- Wall between two module bays in a rack power unit. It guides, latches and stops the module on its right, and takes load from the bays toward the unit's rear panel.
- Datum: x from the wall's middle, y back from the unit's front, z from mid-bay.
- Steel decks 1 mm thick at z -20.75 and +20.75. Slots of 1.2 x 8.4 mm: six at 46 mm pitch, from y 19 below and y 8 above, and one more below at y 306.
- Module: 105 mm wide in a 106 mm bay, back face at y 264. Its latch barb is 10 mm high, centred at z 0, and lies at y 8.8 to 15.5.
- Backplane: front face at y 278, lower edge at z -6.75, held by an M3 screw at x 9, z 0.
- Rivet ends in the rear panel reach forward to y 316.5.
- Load: 52 N at the panel, y 321.
- Needed: 9,000 a year.

At 9,000 a year a progressive die pays, so this is one stamping in 1 mm galvanised steel with a single bend. Tabs of 8 mm fit the deck slots and are welded there, which ties both decks to the wall.

An 8 x 12 mm window takes the latch barb with 0.8 mm to spare in front. At the back a 16 mm flange turns right, and its front face at y 264 is the module's stop. The same flange has a 4.2 mm hole for a pressed-in M3 standoff that holds the backplane.

Below the flange a tail 12 mm high runs on to y 313. It passes 2 mm under the backplane and ends short of the rivets. With no help from the floor, 52 N x 58 mm on a 1 x 12 mm section gives 126 MPa; the welded floor shares that.

CAD program (CadQuery, mm):

```python
"""Keel. Guides a module; the window is its latch seat, the flange its stop. A keel runs on under the backplane"""

import math

import cadquery as cq

T = 1                                       # sheet
BEND = 2 * T                                # outside radius of every bend in it
FLOORS = [1, 43.5, 86, 131.5]               # top faces of base and decks
MODULE_L = 272
MODULE_Y = -8
STOP_Y = MODULE_Y + MODULE_L
BAY_H = FLOORS[1] - FLOORS[0] - T
TAB = 8                                     # tabs of a guide, welded in both its decks: the bays form one stiff box
TABS_LOW, TABS_HIGH = ([first + 46 * i for i in range(6)] for first in (19, 8))
KEEL_TAB = 306
KEEL_END = 313
KEEL_H = 12
STOP_W = 16
STOP_HOLE = 9
LATCH_Y = 8
LATCH_L = 6
LATCH_H = 10
CLINCH = {3: (4.2, 6.3, 1.5), 4: (5.4, 7.9, 2), 5: (6.4, 8.7, 2), 6: (8.7, 11, 4), 8: (10.5, 12.7, 5.5)}   # hole, body, height


def flange(corner, width, height, t=T):
    """A bend of radius t with its leg; corner is where the two outer faces meet."""
    s = t * math.sqrt(0.5)
    return (
        cq.Workplane("XY", origin=corner)
        .moveTo(t, -2 * t)
        .lineTo(0, -2 * t)
        .threePointArc((2 * t - 2 * s, -2 * t + 2 * s), (2 * t, 0))
        .lineTo(height, 0)
        .lineTo(height, -t)
        .lineTo(2 * t, -t)
        .threePointArc((2 * t - s, -2 * t + s), (t, -2 * t))
        .close()
        .extrude(width)
    )


half, foot = BAY_H / 2, KEEL_H + 2
side = cq.Workplane("YZ", origin=(-T / 2, 0, 0))

plate = (
    side.polyline([
        (BEND, -half),
        (KEEL_END, -half),
        (KEEL_END, KEEL_H - half),
        (STOP_Y - T, KEEL_H - half),
        (STOP_Y - T, half),
        (BEND, half),
    ])
    .close()
    .extrude(T)
)
tabs = (
    side.pushPoints([(y, -half) for y in TABS_LOW + [KEEL_TAB]] + [(y, half) for y in TABS_HIGH])
    .rect(TAB, 2 * T)
    .extrude(T)
    .edges("|X")
    .fillet(T / 2)
)
window = (
    side.center(LATCH_Y + LATCH_L / 2 + 1, 0)
    .rect(LATCH_L + 2, LATCH_H + 2)
    .extrude(T)
    .edges("|X")
    .fillet(T / 2)
)
stop = flange((-T / 2, STOP_Y + T, foot - half), BAY_H - foot, STOP_W)
stop_hole = (
    cq.Workplane("XZ", origin=(STOP_HOLE, STOP_Y + T, 0))
    .circle(CLINCH[3][0] / 2)
    .extrude(T)
)

result = plate.union(tabs).cut(window).union(stop.cut(stop_hole))
```
